Under an upright gear housing, a motor's pinion ends in a ball bearing, 25 × 47 × 12 mm, that steadies it against about 2 kN of side load. The part wanted here closes the housing from below and holds that bearing's outer ring. The motor already fixes the pinion along its axis, so the ring must be free to shift a little.

Measure from the housing's lower face, upward into it. The hole is Ø84 and 17 mm deep, with a 0.8 mm chamfer at its mouth and six M5 threads on Ø96 round it, in a face of Ø108. The bearing lies between 5 and 17 mm. A screw head, Ø16, hangs from the pinion's end down to 5 mm below the face. The housing is full of grease and none may leak. 150 a year are needed.

Here a cover and a bearing seat share one axis, so I turn both from C45 in one piece, spigot first. The Ø83.95 spigot centres it in the housing, and the Ø47 H7 seat inside takes the side load.

The seat's shoulder lies 4 mm above the housing's face while the bearing ends at 5. That 1 mm gap lets the ring float, so the cap never pushes against the motor's own bearings.

Below the shoulder is a Ø41 hollow that goes 7 mm below the face. It clears the screw head by 2 mm and leaves a 5 mm floor. The flange is Ø108 × 12, with six 5.5 mm holes.

For the grease, the spigot has a groove with an Ø81 root, 2.65 mm wide. A 2 mm O-ring there has 1.5 mm of room, so it is squeezed by a quarter. The spigot's end has a 1 mm chamfer to start it in the hole. The ring stands at Ø85, and the hole's own chamfer, Ø85.6 at the mouth, leads it in.

CAD program (FreeCAD, mm):

```python
"""Pedestal cap. Z = 0 is the housing's lower face and Z points down, out of the housing, so the spigot's heights are negative."""

import math
import FreeCAD as App
import Part
from FreeCAD import Vector

Z, ORIGIN = Vector(0, 0, 1), Vector()
SLIP = 0.05
CLEAR = {3: 3.4, 4: 4.5, 5: 5.5, 6: 6.6, 8: 9, 10: 11, 12: 13.5, 16: 17.5, 20: 22}


def circle(at, diameter, count, start=0):
    """Points at even steps on a bolt circle."""
    angles = [math.radians(start + 360 * k / count) for k in range(count)]
    return [at + Vector(math.cos(a), math.sin(a), 0) * (diameter / 2) for a in angles]


def turned(profile):
    """A half section (radius, height) revolved about Z."""
    points = [Vector(r, 0, z) for r, z in profile]
    return Part.Face(Part.makePolygon(points + points[:1])).revolve(ORIGIN, Z, 360)


def drilled(points, d, depth):
    """Cutters for through holes, from 1 above the face to 1 below the depth."""
    return [Part.makeCylinder(d / 2, depth + 2, p - Z * (depth + 1)) for p in points]


GEAR_BEARING = (25, 47, 12)


def section(*corners):
    """A half section with its chamfers drawn out."""
    points = []
    for before, here, after in zip(corners[-1:] + corners[:-1], corners, corners[1:] + corners[:1]):
        p = Vector(here[0], here[1], 0)
        if len(here) > 2:
            points += [p + (Vector(q[0], q[1], 0) - p).normalize() * here[2] for q in (before, after)]
        else:
            points.append(p)
    return [(round(p.x, 4), round(p.y, 4)) for p in points]


PEDESTAL_CAP_SECTION = section((0, 7), (20.5, 7), (20.5, -4), (GEAR_BEARING[1] / 2, -4), (GEAR_BEARING[1] / 2, -16.5, 0.6), (42 - SLIP / 2, -16.5, 1), (42 - SLIP / 2, 0), (54, 0, 0.5), (54, 12, 1.5), (0, 12))
PEDESTAL_CAP_CUTS = drilled(circle(Z * 12, 96, 6, 30), CLEAR[5], 12)
PEDESTAL_CAP_GROOVE = (81, -8.65, -6)

piece = turned(PEDESTAL_CAP_SECTION)
root, z0, z1 = PEDESTAL_CAP_GROOVE
piece = piece.cut(turned([(root / 2, z0), (root / 2 + 5, z0), (root / 2 + 5, z1), (root / 2, z1)]))
piece = piece.cut(PEDESTAL_CAP_CUTS)

result = piece
Part.show(result)
```
